- White side skin of a delivery robot's upper half; luggage knocks it, and no fastener may show. Fitted sideways from the left.
- Datum: mid-length on the floor; x rearward, y right, z up, mm.
- It continues the body: half width 229.5 at z 580 to 720, 227 at 835; tail reach 268 falling to 249.
- Door leaf ahead, from z 596 up: edge at x = -107.7 at its foot, -93.5 from z 810 up. Gap 2 to 3.
- Waist band ahead, under the leaf, z 569 to 594: edge at x = -107.8 at its foot, -106.1 at its top. Gap 0.8.
- Lower shell: ends at z 568.2; its lip rises to 575, 3.3 under the skin.
- Shoulder above: from z 835; its lip hangs to 828, 3.6 under the skin.
- Rear cover: starts at x = 196.8, wall 3, and needs backing. It goes on later.
- Frame: M4 studs pointing aft at y -188, z 605 and 715, nuts seating at x = 158, 3 off the frame. Bosses 8 across, in a 3 mm gap behind the door post, at x -77 to -74, y -212, z 625 and 800.
- 3,000 a year.

A skin curved both ways, 3,000 times a year, is work for an injection mould. I use ABS with a 3 mm wall, painted, which takes knocks and gives a good surface.

The shell has to go on sideways and show no screw, so all its holds are forked tabs that reach inward. The two at the tail slide over the studs, and nuts close on them from behind before the rear cover hides them. No tool reaches the front pair, so those forks snap: their throat is 7 wide for a boss of 8, and each prong gives by 0.5. Their blades are a little thinner than 3, to enter the gap behind the post.

Along the rear edge a lip reaches 7 past the shell's edge, behind the rear cover and 3.3 under the skin, and keeps the seam flush. It is interrupted from z 703 to 727 and starts only at 617, so that a socket reaches both nuts.

The edge beside the door has a shallow bevel, 9 wide.

CAD program (build123d, mm):

```python
"""Left upper shell."""

import math
from functools import cache
from build123d import *

WALL = 3  # moulded shells
SEAM = 0.8  # between shells
LAP, LAP_IN = 7, (3.3, 5.3)  # a lip behind each seam: its width, and its faces under the skin
TAIL_LIPS = (((112, 203), (227, 560)), ((617, 703), (727, 827)))  # heights between which the side shells have a rear lip; tools pass in the gaps
JAMB_BOSS, BARB = 8, 0.5  # the side shells snap onto bosses behind the jambs
NOSE_FULL, TAIL_FULL = 3.1, 3.4  # fullness of the plan: 2 would be an ellipse
BODY_ROWS = [(60, 263, 263, 218), (140, 271, 271, 225), (230, 274.5, 274.5, 228.5), (400, 266, 273, 229.5), (580, 251, 268, 229.5),
             (720, 236, 260, 229.5), (835, 218, 249, 227), (900, 200, 241, 217), (940, 182, 235, 205), (1070, 110, 215, 160)]
SLOT_TOP = 248
BAND_Z = 569
SHOULDER_Z = 835
BROW_Z = 938
DOOR_EDGE = [(-127, SLOT_TOP), (-107, BAND_Z), (-91, 810), (-91, 835), (-97, 865), (-125, BROW_Z)]  # x, z of the side shells' front edge
NOSE_SEAM, TAIL_SEAM = DOOR_EDGE[0][0], 196
EDGE_BEVEL = (9, 1.3)
SHEET = 2
UPPER = 1
JAMB_X = (-102, -80)
BACK_X = 150
FRAME_SCREW_Y = 212
SPINE_X = BACK_X + WALL
SPINE_BACK = SPINE_X + SHEET
SIDES = (1, -1)
UP = (0, 0, 1)
FORE = (-1, 0, 0)
AFT = (1, 0, 0)
FAR = 1200


def at(point, up=UP, along=None):
    """A place whose z points along up. For a screw: where its head bears, and the way that it comes out."""
    return Plane(point, x_dir=along, z_dir=up).location


def rise(run, degrees):
    return run * math.tan(math.radians(degrees))


def both_sides(half):
    """An outline from its half at +x."""
    return half + [(-p[0], *p[1:]) for p in half[::-1]]


def both_flanks(half):
    """An outline from its half at +y."""
    return half + [(p[0], -p[1], *p[2:]) for p in half[::-1]]


def oblong(x0, x1, y0, y1, r=0):
    return [(x0, y0, r), (x1, y0, r), (x1, y1, r), (x0, y1, r)]


def profile(points):
    """A face through corners (x, y) or (x, y, radius)."""
    if sum(a[0] * b[1] - a[1] * b[0] for a, b in zip(points, [*points[1:], points[0]])) < 0:
        points = points[::-1]
    corners, turns = [Vector(p[0], p[1]) for p in points], []
    for k, (corner, point) in enumerate(zip(corners, points)):
        if len(point) < 3 or not point[2]:
            turns.append([corner])
            continue
        back, on = (corners[k - 1] - corner).normalized(), (corners[(k + 1) % len(corners)] - corner).normalized()
        half, r = math.acos(back.dot(on)) / 2, point[2]
        turns.append([corner + back * r / math.tan(half), corner + (back + on).normalized() * (r / math.sin(half) - r), corner + on * r / math.tan(half)])
    edges = []
    for turn, following in zip(turns, [*turns[1:], turns[0]]):
        edges += [Edge.make_three_point_arc(*turn)] if len(turn) == 3 else []
        edges.append(Edge.make_line(turn[-1], following[0]))
    return Face(Wire(edges))


def prism(plane, points, start=-400, end=400):
    return Solid.extrude(plane.offset(start) * profile(points), plane.z_dir * (end - start))


def side_zone(points):
    """All that lies within an outline seen from the side."""
    return prism(Plane.XZ, points)


def within(form, solids):
    return [s for solid in solids for s in (solid & form).solids()]


def between(rows, at):
    """The row at that place, on smooth curves through the given rows that never overshoot them."""
    at = min(max(at, rows[0][0]), rows[-1][0])
    rates = [[(v - u) / (b[0] - a[0]) for u, v in zip(a, b)] for a, b in zip(rows, rows[1:])]
    slopes = [rates[0], *([2 * p * q / (p + q) if p * q > 0 else 0 for p, q in zip(a, b)] for a, b in zip(rates, rates[1:])), rates[-1]]
    k = max(i for i in range(len(rows) - 1) if rows[i][0] <= at)
    h = rows[k + 1][0] - rows[k][0]
    t = (at - rows[k][0]) / h
    return [(1 + 2 * t) * (1 - t) ** 2 * a + t * (1 - t) ** 2 * h * p + t * t * (3 - 2 * t) * b + t * t * (t - 1) * h * q
            for a, b, p, q in zip(rows[k], rows[k + 1], slopes[k], slopes[k + 1])][1:]


def plan_radius(rows, turn, z):
    nose, tail, half, *full = between(rows, z)
    reach, power = (tail, (full or [TAIL_FULL])[-1]) if math.cos(turn) > 0 else (nose, (full or [NOSE_FULL])[0])
    return (abs(math.cos(turn) / reach) ** power + abs(math.sin(turn) / half) ** power) ** (-1 / power)


def body_radius(turn, z):
    return plan_radius(BODY_ROWS, turn, z)


def surface_point(radius, turn, z, inset=0.0, level=True):
    """A point that lies inset under the surface; level keeps it at its height."""
    def on(a, h):
        return Vector(radius(a, h) * math.cos(a), radius(a, h) * math.sin(a), h)
    normal = (on(turn + 0.01, z) - on(turn - 0.01, z)).cross(on(turn, z + 2) - on(turn, z - 2)).normalized()
    if level:
        normal = Vector(normal.X, normal.Y, 0) / (normal.X ** 2 + normal.Y ** 2)
    return on(turn, z) - normal * inset


def ring(radius, z, inset=0.0, count=40, level=True):
    points = [surface_point(radius, math.pi * (1 + 2 * k / count), z, inset, level) for k in range(count)]
    return Wire([Edge.make_spline(points, periodic=True, parameters=list(range(count + 1)))])


@cache
def body(inset=0.0):
    return Solid.make_loft([ring(body_radius, z, inset) for z in range(64, 950, 68)])


@cache
def shell(form, outer=0.0, inner=WALL):
    """The wall between two insets of a lofted form."""
    forms = [form(outer), form(inner)]
    rims = [[f.outer_wire() for f in s.faces().filter_by(GeomType.PLANE).sort_by(Axis.Z)] for s in forms]
    return Solid(Shell([*(s.faces().filter_by(GeomType.BSPLINE)[0] for s in forms), *(Face(a, [b]) for a, b in zip(*rims))])).fix()


def flank_y(x, z, inset):
    """Where the right side of the body lies, inset under its skin."""
    low, high = 0, math.pi
    for _ in range(30):
        mid = (low + high) / 2
        low, high = (mid, high) if surface_point(body_radius, mid, z, inset).X > x else (low, mid)
    return surface_point(body_radius, low, z, inset).Y


def door_zone(shift=0.0):
    """All in front of the side shells' edge."""
    edge = [(NOSE_SEAM, 0), *DOOR_EDGE, (DOOR_EDGE[-1][0] - 60, BROW_Z + 156)]
    return side_zone([(-FAR, 0), *((x + shift, z) for x, z in edge), (-FAR, edge[-1][1])])


def edge_bevel(low, high):
    """What the bevel behind the leaves takes off the right side between two heights."""
    width, depth = EDGE_BEVEL

    def section(z):
        (a, u), (b, v) = next(run for run in zip(DOOR_EDGE, DOOR_EDGE[1:]) if min(z, BROW_Z) <= run[1][1])
        edge = a + (b - a) * (z - u) / (v - u)
        return Wire.make_polygon([(edge + width * far, flank_y(edge + width * far, z, inset), z) for far, inset in ((-0.3, 1.3 * depth), (1.4, -0.4 * depth), (-0.3, -WALL))])
    return Solid.make_loft([section(low + (high - low) * k / 12) for k in range(13)])


def jamb_screws(tier, sides=SIDES):
    return [at((JAMB_X[tier], s * FRAME_SCREW_Y, z), FORE) for s in sides for z in ((290, 520), (625, 800))[tier]]


def tail_nuts(tier, sides=SIDES):
    return [at((SPINE_BACK + WALL, s * 188, z), AFT) for s in sides for z in ((355, 515), (605, 715))[tier]]


def on_each(places, holes):
    return [place * hole for place in places for hole in holes]


def sunk(places, depth):
    return on_each(places, [Pos(0, 0, -depth)])


def shell_tabs(screws, snap=False):
    """Forked tabs that reach in from a side shell. They slide under the frame's screws and nuts, or snap onto the bosses behind a jamb."""
    r = JAMB_BOSS / 2
    barbed = [(16, 1.3, 1.2), (r + 0.1, 1.6), (1.7, r), (-0.8, r), (-2.2, r - BARB), (-5, r + 0.8), (-5, r + 2.4, 0.5), (45, r + 5)]
    fork = both_flanks(barbed if snap else [(2.3, 2.2, 2), (-7, 2.5, 1), (-7, 9, 3), (45, 13)])
    blade = both_sides([(WALL / 2 - 0.15 * snap + rise(u - 5, 0.55), u) for u in (-10, 50)])
    for place in screws:
        add(within(body(1.5), [Pos((place * Pos(0, 0, -WALL / 2)).position) * (prism(Plane.YZ, fork) & prism(Plane.XY, blade)).solid()]))


def lip_outlines(tier):
    """The lips of a side shell, on which its neighbours lie, seen from the side."""
    waist = oblong(JAMB_X[UPPER] + 10, TAIL_SEAM - 4, BAND_Z - SEAM - 2, BAND_Z - SEAM + LAP)
    return [*(oblong(TAIL_SEAM - 2, TAIL_SEAM + LAP, *run) for run in TAIL_LIPS[tier]), *([] if tier else [waist])]


def shell_lips(tier):
    top = (BAND_Z, SHOULDER_Z)[tier] - SEAM
    rebate = (prism(Plane.XZ, [(-200, top), (TAIL_SEAM, top), (TAIL_SEAM, 70), (300, 70), (300, 900), (-200, 900)], -300, -100) - body(LAP_IN[0])).solid()
    for outline in lip_outlines(tier):
        add((shell(body, 1.5, LAP_IN[1]) & prism(Plane.XZ, outline, -290, -110)).solid() - rebate)


@cache
def make_right_upper_shell():
    with BuildPart() as side:
        add(shell(body))
        add(prism(Plane.XZ, oblong(-200, TAIL_SEAM, BAND_Z, SHOULDER_Z - SEAM), -300, -100), mode=Mode.INTERSECT)
        add([door_zone(), edge_bevel(BAND_Z - 2, SHOULDER_Z + 2)], mode=Mode.SUBTRACT)
        shell_lips(UPPER)
        shell_tabs(tail_nuts(UPPER, [1]))
        shell_tabs(sunk(jamb_screws(UPPER, [1]), WALL), snap=True)
    return side.part


piece = make_right_upper_shell()

with BuildPart() as left:
    add(piece)
    mirror(about=Plane.XZ, mode=Mode.REPLACE)

result = left.part
```
